Three motor leads pass from an open, rain-wet motor down into a closed electronics pod. This part keeps water out of that passage.
- Seat: a round recess in the pod's roof, 18.1 mm across at its floor, 18.4 mm at its mouth, 1.6 mm deep.
- The motor's flat base closes the recess from above when its four screws are tightened.
- The passage continues above and below as a hole that narrows from 15 to 14.5 mm.
- Leads: three, 5.3 mm outside, silicone-covered. They may be spaced as you like within the passage.
- Crop chemicals, water, warmth from the motor.
- The leads are threaded through by hand before the motor goes on.
- 120,000 a year.

The motor's base already presses on the recess, so I let that do the sealing. A 2 mm EPDM disc in a 1.6 mm deep seat is squeezed by a fifth. The rubber can't escape outward, because the disc is 18.5 mm across and already fills the recess, so it closes round the leads.

The three holes are 5.3 mm, the size of the leads, on a radius of 4.1 mm. The group then spans 13.5 mm and clears the 14.5 mm passage. It leaves 1.8 mm of rubber between holes and 2.5 mm to the rim, enough to cut cleanly and to survive threading.

The disc is flat with plain holes, so a steel-rule die cuts it from sheet and no mould is needed. It has no top or bottom, so it can't be fitted upside down.

CAD program (CadQuery, mm):

```python
"""Lead seal. The motor's base squeezes it a fifth in its seat in the mount, and so round the three leads"""

from math import cos, radians, sin
import cadquery as cq

LEAD_PITCH_R = 4.1
PHASE_LEAD_D = 5.3
LEAD_SEAL = 18.5
LEAD_SEAL_T = 2

PHASE_LEADS = [(LEAD_PITCH_R * cos(radians(a)), LEAD_PITCH_R * sin(radians(a))) for a in (-60, 180, 60)]

result = (
    cq.Workplane("XY")
    .circle(LEAD_SEAL / 2)
    .pushPoints(PHASE_LEADS)
    .circle(PHASE_LEAD_D / 2)
    .extrude(LEAD_SEAL_T)
)
```
